A flat steel lid closes the underside of a robot's cast foot, and the joint between them must keep out dust and splashing water (IP54).
- The seal lies in a ring-shaped step of the casting, between its Ø168 opening and a Ø176 wall.
- With the lid screwed down, the step is 1.35 deep.
- The six lid screws stand outside the step on Ø185, and are only M3.
- The seal should stay on the lid when that is taken off.
- The casting's face is milled, the lid's is plain sheet.
- 500 a year.

Six small screws cannot press a solid rubber ring evenly, so the seal has to be soft. I take closed-cell EPDM foam, 2 mm thick with an adhesive face, and die cut it as one closed ring. Pressed to 1.35 it gives up a third of its height, which takes up the waviness of the sheet between screws.

The ring runs from Ø169 to Ø175.4. That is 3.2 mm of width, with 0.3 left to the outer wall and 0.5 to the opening, so it can be stuck on slightly off centre without being trapped or hanging into the hole. As the screws lie outside it, it needs no holes.

The model, in CadQuery:

```python
"""Base gasket."""

import cadquery as cq

GASKET_T = 2
BASE_ROOM = 84
BASE_COVER_REBATE = 88

BASE_GASKET = (BASE_ROOM + 0.5, BASE_COVER_REBATE - 0.3)


def make_base_gasket():
    inner, outer = BASE_GASKET
    return cq.Workplane("XY").circle(outer).circle(inner).extrude(GASKET_T)


result = make_base_gasket()
```
